- Hides the neck's pitch actuator from behind, in the gap between a humanoid robot's helmet and its collar.
- Datum: the pitch axis, y, at the middle of the actuator; x backward, z up.
- Actuator: a cylinder 50 mm across and 50 mm long. The cover stays on it while the head nods.
- Helmet: nods ±30° about the same axis. Its inside passes at a radius of about 41 mm in the middle, 38 at y = ±13 and 35 at y = ±19.
- Collar: its rim lies at z = -22, and the neck turns ±60° above it.
- No load but a touch of the hand. Indoors, in plain view.
- 100 a year.

Nothing pulls on this piece, and it has a cylinder to sit on, so it is a saddle that is glued in place. Its bore is 50.2 mm, which leaves a thin, even film of glue.

The helmet limits the outside. A radius of 36 mm clears it by about 5 mm in the middle. Toward the sides the helmet closes in, so the edges are rounded by 6 mm. At y = ±19 the cover has dropped to 30 mm, where the helmet passes at 35. The gap is narrowest on the rounding itself, near y = ±17: little more than 1 mm. The head still nods freely, but the glue must stay thin, so that the cover sits right down on the actuator.

Below, it is cut off flat at z = -18, 4 mm above the collar, so the neck can turn. It wraps only the rear of the actuator, and slides on from behind.

The body is solid, about 11 mm thick and 38 mm wide. Hollowing so small a piece would save little more than 10 g. It is printed in PA12 and painted, since a mould would never pay at this number.

The part in CadQuery (millimetres):

```python
"""Neck cover."""

import cadquery as cq

SERVO_CASE = 50

sector = (
    cq.Workplane("XZ")
    .polyline([(0, 0), (8, -18), (50, -18), (50, 50), (8, 50)])
    .close()
    .extrude(30, both=True)
)
bore = cq.Workplane("XZ").circle((SERVO_CASE + 0.2) / 2).extrude(30, both=True)

cover = (
    cq.Workplane("XZ")
    .circle(36)
    .extrude(19, both=True)
    .edges("%CIRCLE")
    .fillet(6)
    .intersect(sector)
    .cut(bore)
)

result = cover
```
